We need the pair of rounded feet under a small standing robot, as one piece, 5,000 a year. The datum is the middle of the soles, z up and y to the back.

The belly above is an ellipsoid: radius 76 mm at z = 66, lowest point at z = 8, with a 60 mm hole underneath. Its rear half is pulled straight back for service and mustn't catch on the feet. Through the hole come four screw bosses from the torso's tray, ending at z = 11.5 at (±16, ±14). They take 2.6 mm screws from below.

A sole plate closes the feet, with 2.6 mm screws at (±51, -50) and (±51, 30) whose seats end at z = 5. In front, between the feet, goes a lit window 26 mm wide and 16.5 high; the lamp's lead passes up into the torso.

Lifted by the torso, the robot hangs its loaded bin, 20 N, from this piece. That weight acts about 100 mm in front of the datum.

Two half ellipsoids, 96 x 108 mm and 37 high, grow out of a drum of 46 mm radius. All of it opens downward, so it is one ABS shell with a 2 mm wall from a simple mould.

The top is cut to the belly's shape with 0.1 mm of air. Behind the belly's seam that cut runs straight back, which is the way the rear half slides off.

At z = 11.5 the saddle is flat. The tray's four bosses land there, and the bin's 20 N hangs on four screws, 5 N each if it hung centrally. Held upright, the bin also tips forward with 20 x 100 = 2,000 N mm. The screw rows are 28 mm apart, so each front screw takes 5 + 2,000 / 28 / 2 = 41 N. With 6 mm of thread in the tray's ABS boss that is 41 / (π x 2.6 x 6) = 0.8 MPa in shear, and ABS bears some 20. A 7 mm hole beside them passes the lamp's lead.

Bosses of 5.5 mm come down from the domes to z = 5 for the sole's screws. The window's notch is open at the bottom and narrows upward by 1° a side, so the core forms it without a slide. A flat back at y = -41 would reach nearly 3 mm behind the drum's wall and thin the saddle above it from 2 mm to about 0.5. So the notch's back follows the drum's inner face, 44 mm in radius at the bottom, with 0.05 mm of air behind the window. That leaves about 1.7 mm of saddle.

The part in CadQuery (millimetres):

```python
"""Feet."""

import math
import cadquery as cq

WALL = 2
DRAFT, RIB_DRAFT = 1, 0.6
BOSS, PILOT, CLEAR = 5.5, 2.05, 2.9  # for 2.6 screws
FOOT_HALF, FOOT_X, FOOT_Y = (48, 54, 37), 51, -10
DRUM_R, SADDLE_Z = 46, 11.5
SOLE_SCREWS = [(s * FOOT_X, y) for s in (-1, 1) for y in (-50, 30)]
SOLE_SEAT = 5
WINDOW_W, WINDOW_TOP = 26, 16.5
TORSO_R, TORSO_Z, TORSO_UP, TORSO_DOWN = 76, 66, 122, 58
TRAY_SCREWS = [(s * 16, t * 14) for s in (-1, 1) for t in (-1, 1)]
LAMP_WAY = (0, -23)


def tan(angle):
    return math.tan(math.radians(angle))


def polar(r, angle):
    return r * math.cos(math.radians(angle)), r * math.sin(math.radians(angle))


def above(z):
    """All that lies above this height."""
    return cq.Workplane(origin=(0, 0, z)).box(400, 400, 300, centered=(True, True, False))


def peg(root, tip, d, draft=RIB_DRAFT):
    """A round post or core pin, d across at its tip."""
    way = cq.Vector(tip) - cq.Vector(root)
    return cq.Solid.makeCone(d / 2 + way.Length * tan(draft), d / 2, way.Length, cq.Vector(root), way)


def pilot(mouth, floor, d=PILOT):
    """A cored hole for a thread-forming screw, d across at its mouth."""
    return peg(floor, mouth, d, -0.5)


def oval(half, at=(0, 0, 0), inset=0):
    """An ellipsoid with these half axes."""
    ball = cq.Solid.makeSphere(1, angleDegrees1=-90, angleDegrees2=90).rotate((0, 0, 0), (0, 0, 1), 90)
    matrix = cq.Matrix([[float((h - inset) * (i == j)) for j in range(3)] + [float(at[i])] for i, h in enumerate(half)])
    return cq.Workplane(obj=ball.transformGeometry(matrix))


def egg(inset=0):
    rows = [polar(1, a) for a in (-90, -72, -54, -36, -18, 0, 11, 22, 33, 45, 60, 75, 90)]
    points = [((TORSO_R - inset) * r, ((TORSO_UP if h > 0 else TORSO_DOWN) - inset) * h) for r, h in rows]
    return (
        cq.Workplane(cq.Plane(origin=(0, 0, TORSO_Z), xDir=(0, -1, 0), normal=(-1, 0, 0)))
        .spline(points, tangents=[(1, 0), (-1, 0)])
        .close()
        .revolve(360, (0, 0), (0, 1))
    )


def drum(inset=0, low=0, high=26):
    """The drafted drum between the feet."""
    cone = peg((0, 0, low), (0, 0, high), 2 * (DRUM_R - inset - high * tan(DRAFT)), DRAFT)
    return cq.Workplane(obj=cone.rotate((0, 0, 0), (0, 0, 1), 60))


def window_notch():
    """The window's opening; its back follows the drum's inner face, so that the saddle above stays thick."""
    high = WINDOW_TOP + 1
    grow = 2 * high * tan(DRAFT)
    return (
        cq.Workplane(origin=(0, -DRUM_R, -1))
        .rect(WINDOW_W + grow, 10 + grow)
        .workplane(offset=high)
        .rect(WINDOW_W, 10)
        .loft(ruled=True)
        .cut(drum(WALL + 0.05, -2))
    )


def saddle(inset=0):
    """The torso's belly and, behind its seam, the way along which the back slides off."""
    belly = egg(-0.1 - inset).cut(cq.Workplane(origin=(0, 200, TORSO_Z)).box(400, 400, 400))
    way = cq.Solid.extrudeLinear(belly.faces("|Y").val(), cq.Vector(0, 2 * DRUM_R, 0))
    return belly.union(cq.Workplane(obj=way)).intersect(above(SADDLE_Z - inset))


def feet_body(inset=0):
    body = drum(inset)
    for x in (-FOOT_X, FOOT_X):
        body = body.union(oval(FOOT_HALF, (x, FOOT_Y, 0), inset).intersect(above(0)))
    return body.cut(saddle(inset))


part = feet_body().cut(feet_body(WALL)).cut(window_notch())

boss_room = feet_body(WALL / 2)
for x, y in SOLE_SCREWS:
    boss = cq.Workplane(obj=peg((x, y, FOOT_HALF[2]), (x, y, SOLE_SEAT), BOSS))
    part = part.union(boss.intersect(boss_room))
    part = part.cut(cq.Workplane(obj=pilot((x, y, SOLE_SEAT), (x, y, 20))))

holes = (
    cq.Workplane(origin=(0, 0, SADDLE_Z))
    .pushPoints(TRAY_SCREWS)
    .circle(CLEAR / 2)
    .moveTo(0, LAMP_WAY[1] + 2)
    .circle(3.5)
    .extrude(-WALL)
)

result = part.cut(holes)
```
